- One of two arms that carry the front axle of a tracked robot and swing it up by 22°. 80 a year; one shape should serve left and right.
- Datum: the pivot's centre; x runs along the arm to the front axle.
- At x = 0: a flanged plain bearing, 28 mm outside, on a 25 mm axle. It is free to tilt a little.
- At x = 215: the end of a 20 mm crossbar, tapped M8.
- At x = 292: the 20 mm front axle. It needs 5 mm of travel each way along x to tension the belt, drawn forward by an M5 screw. A 30 mm spacer bears on the arm's outer face there.
- Loads at the front axle: 520 N upward; 300 N sideways in a turn.
- Room: 16 mm between hull and belt.
- Mud, water, -20 to 45 °C; hands reach it.

The sideways push decides the thickness. The pivot acts as a hinge and the crossbar holds the arm square, so 300 N bends the plate most beside the second window, 180 mm from the pivot: 54 N m on two strips 11.6 mm wide and 10 mm thick (390 mm³) is about 140 MPa. Aluminium 6061-T6 yields near 275. The upward load acts on the plate's depth and matters little.

So it is a 10 mm plate, cut by laser, tapering from 44 mm at the pivot to 36 mm at the nose. It is symmetrical about its length, and turns over to serve the other side. Two windows save weight near the middle line.

The bearing's seat is bored, as a laser edge is too rough for a press fit. The axle lies in a slot 20.2 mm wide and 30.2 mm long. A 5.5 mm hole through the nose guides the tension screw. Outline, windows and slot have a 0.5 mm chamfer for the hands.

The part in CadQuery (millimetres):

```python
"""Lift arm."""

import math
import cadquery as cq

EDGE_BREAK = 0.5  # on the cut edges of plates that a hand meets
CLEAR = {2.5: 2.9, 3: 3.4, 4: 4.5, 5: 5.5, 6: 6.6, 8: 9, 10: 11}
BELT_PITCH = 20
BELT_BACK = 3
CLEAT_H = 10
WHEEL_TEETH, FRONT_TEETH = 28, 15
WHEEL_R, FRONT_R = (n * BELT_PITCH / (2 * math.pi) for n in (WHEEL_TEETH, FRONT_TEETH))  # at the belt's cords
CORD_Z = CLEAT_H + BELT_BACK / 2
AXLE_Z, FRONT_Z = CORD_Z + WHEEL_R, CORD_Z + FRONT_R
FRONT_RUN = 289.1
LIFT_ARM = math.hypot(FRONT_RUN, AXLE_Z - FRONT_Z)
STUB_D = 25
LIFT_T = 10
BAR_D = 20
REAR_BAR = 215
TENSION_TRAVEL = 5
LIFT_NOSE = 24


def polar(r, angle):
    return r * math.cos(math.radians(angle)), r * math.sin(math.radians(angle))


def make_lift_arm():
    nose, half = LIFT_ARM + LIFT_NOSE, LIFT_T / 2
    corner = nose - 9

    # the lower flank touches the round end and the nose's corner at this angle
    flank = math.degrees(math.atan2(-9, corner) - math.acos((22 - 9) / math.hypot(corner, 9)))
    ax, ay = polar(22, flank)
    bx, by = polar(9, flank)
    mx, my = polar(9, flank / 2)

    arm = (
        cq.Workplane("XY")
        .moveTo(ax, -ay)
        .threePointArc((-22, 0), (ax, ay))
        .lineTo(corner + bx, -9 + by)
        .threePointArc((corner + mx, -9 + my), (nose, -9))
        .lineTo(nose, 9)
        .threePointArc((corner + mx, 9 - my), (corner + bx, 9 - by))
        .close()
        .moveTo(0, 0).circle((STUB_D + 3) / 2)
        .moveTo(LIFT_ARM, 0).slot2D(2 * TENSION_TRAVEL + BAR_D + 0.2, BAR_D + 0.2)
        .moveTo(77.5, 0).slot2D(55 + 18, 18)
        .moveTo(157.5, 0).slot2D(45 + 16, 16)
        .extrude(half, both=True)
        .faces("|Z").edges().chamfer(EDGE_BREAK)
    )
    rear_hole = cq.Workplane("XY", origin=(REAR_BAR, 0, -half)).circle(CLEAR[8] / 2).extrude(LIFT_T)
    nose_hole = cq.Workplane("YZ", origin=(nose, 0, 0)).circle(CLEAR[5] / 2).extrude(-LIFT_NOSE)
    return arm.cut(rear_hole).cut(nose_hole)


result = make_lift_arm()
```
